Design the still end cap of a conveyor roller. It joins the axle to the bearing's inner ring, keeps dust out and is the only face that may touch the side rail. The datum is the bearing's outer face.

Inward lies the inner ring: 15 mm bore, 9 mm wide, 20.4 mm outside. Behind it is a free space 16.4 mm in diameter and 2.5 mm deep. A steel hexagon, 11.11 mm across flats, slides 12 mm through the cap and must stop it turning; it enters from the inner side.

Outward, a turning housing surrounds the cap: a 41 mm mouth, 5 mm deep, with a lip from 31.2 to 36 mm diameter standing 2.6 mm up. The rail is 10 mm out. Two caps, with their datums 340 mm apart, must swing between rails 360 mm apart. The axle loads each with 75 N. Yearly need: 200,000.

One PP moulding does all three jobs. Its sleeve, 15.1 mm, presses into the inner ring up to a 17 mm shoulder, and a 15.8 mm bead snaps out behind. Slits at the hexagon's corners make six fingers. They bend 0.4 mm, a strain of about 1.5 × 1.85 × 0.4 / 6.4² = 2.7 %. The axle then fills the bore and keeps them from letting go.

The hexagon is 11.4 mm across flats over a 6 mm land inside the bearing, where the load passes. A 13.6 mm funnel takes in the axle's 12.8 mm corners.

The nose stands 9.5 mm out, well beyond the turning rim. It is only 22.5 mm across, so the diagonal over two caps is √(359² + 22.5²) = 359.7 mm and they swing in. The cone behind it is hollow, its wall about 1.8 mm. Two rings straddle the housing's lip with at least 0.6 mm of gap, so they seal without drag.

CAD program (CadQuery, mm):

```python
"""Seal cap."""

import math

import cadquery as cq

DRAFT = math.tan(math.radians(1))  # slope of moulded walls
FINE_DRAFT = 0.6  # degrees, in the hexagon bore and the slits
GAP = 0.6  # running gap of the labyrinth
ROOT_R = 0.5  # moulded corners
BEAD, BEAD_LAND = 0.35, 0.5  # snap beads: height and width of the crest
LATCH = 0.15  # a snap latches so far before its shoulder seats
BEARING_BORE = 15
BEARING_D = 32
BEARING_W = 9
RIM_W = 5
MOUTH_D = 41  # takes the cap's skirt
SEAT_D = BEARING_D - 0.05  # the housing's seat for the bearing, at its mouth
SEAT_BEAD = 0.4  # height of the housing's bead over the bearing's edge: it narrows the lip's bore to 31.2
CONE_D, NOSE_D, CONE_H = 33, 22.5, 4.5
STEPS, STEP_H, TREAD = 5, 0.65, 0.3
CAP_WALL, CAP_LIP_T = 1.8, 1.1
HUB_D = 17  # bears on the inner ring only
SLEEVE_D, SLEEVE_TIP_D, SLEEVE_L = BEARING_BORE + 0.1, 14.7, 11
SLIT_W, SLIT_L = 1.2, 8  # at the hexagon's corners: six snap fingers, which the axle then locks
HEX_BORE, HEX_LAND = 11.4, 6  # a straight land inside the bearing slides on the axle
FUNNEL_D, FUNNEL_L = 13.6, 1.5  # leads the axle into the sleeve
NOSE_Z = RIM_W + CONE_H
AXLE_AF = 11.112  # the 11 hexagon as 7/16 in drawn bar

nose, cone, hub, sleeve = NOSE_D / 2, CONE_D / 2, HUB_D / 2, SLEEVE_D / 2
skirt, lip, catch = MOUTH_D / 2 - GAP, SEAT_D / 2 - SEAT_BEAD - GAP, BEARING_W + LATCH
under, roof, lean = RIM_W - CAP_WALL, NOSE_Z - CAP_WALL, (RIM_W - GAP) * DRAFT
run = (cone - nose) * STEP_H / CONE_H
steps = [(cone - k * run + tread, RIM_W + k * STEP_H) for k in range(1, STEPS + 1) for tread in (TREAD, 0)]

# the corners of the section that are rounded
rounded = [
    (nose, NOSE_Z),
    (hub + roof * DRAFT, roof),
    (nose - CAP_WALL / 2, roof),
    (lip - CAP_LIP_T, RIM_W),
    (lip - CAP_WALL * DRAFT, under),
    (skirt - CAP_LIP_T + CAP_WALL * DRAFT, under),
]
outline = [
    (skirt, RIM_W), (cone, RIM_W), *steps, rounded[0], (0, NOSE_Z),
    # funnel
    (0, FUNNEL_L - SLEEVE_L), (AXLE_AF / 2, FUNNEL_L - SLEEVE_L),
    (FUNNEL_D / 2, -SLEEVE_L), (SLEEVE_TIP_D / 2, -SLEEVE_L),
    # spigot
    (sleeve + BEAD, -catch - BEAD_LAND), (sleeve + BEAD, -catch),
    (sleeve, -catch), (sleeve, 0), (hub, 0),
    # a ring on either side of the housing's lip
    *rounded[1:4], (lip - CAP_LIP_T + lean, GAP), (lip - lean, GAP),
    *rounded[4:], (skirt - CAP_LIP_T + lean, GAP), (skirt - lean, GAP),
    (skirt, RIM_W),
]
section = (
    cq.Sketch()
    .polygon(outline)
    .vertices()
    .filter(lambda v: any(math.hypot(v.X - x, v.Y - y) < 0.001 for x, y in rounded))
    .fillet(ROOT_R)
)
cap = cq.Workplane("XZ").placeSketch(section).revolve(360, (0, 0, 0), (0, 1, 0))

# hexagon bore: a straight land, with draft towards both ends
bore = cq.Sketch().regularPolygon(HEX_BORE / math.sqrt(3), 6, angle=30).vertices().fillet(ROOT_R)
land = cq.Workplane("XY").placeSketch(bore).extrude(-HEX_LAND)
flare = cq.Workplane("XY").placeSketch(bore).extrude(SLEEVE_L, taper=-FINE_DRAFT)
cap = cap.cut(land).cut(flare).cut(flare.mirror("XY").translate((0, 0, -HEX_LAND)))

slits = (
    cq.Workplane("XY", origin=(0, 0, -SLEEVE_L))
    .polarArray(sleeve, 0, 360, 6)
    .rect(sleeve, SLIT_W)
    .extrude(SLIT_L, taper=FINE_DRAFT)
)
result = cap.cut(slits)
```
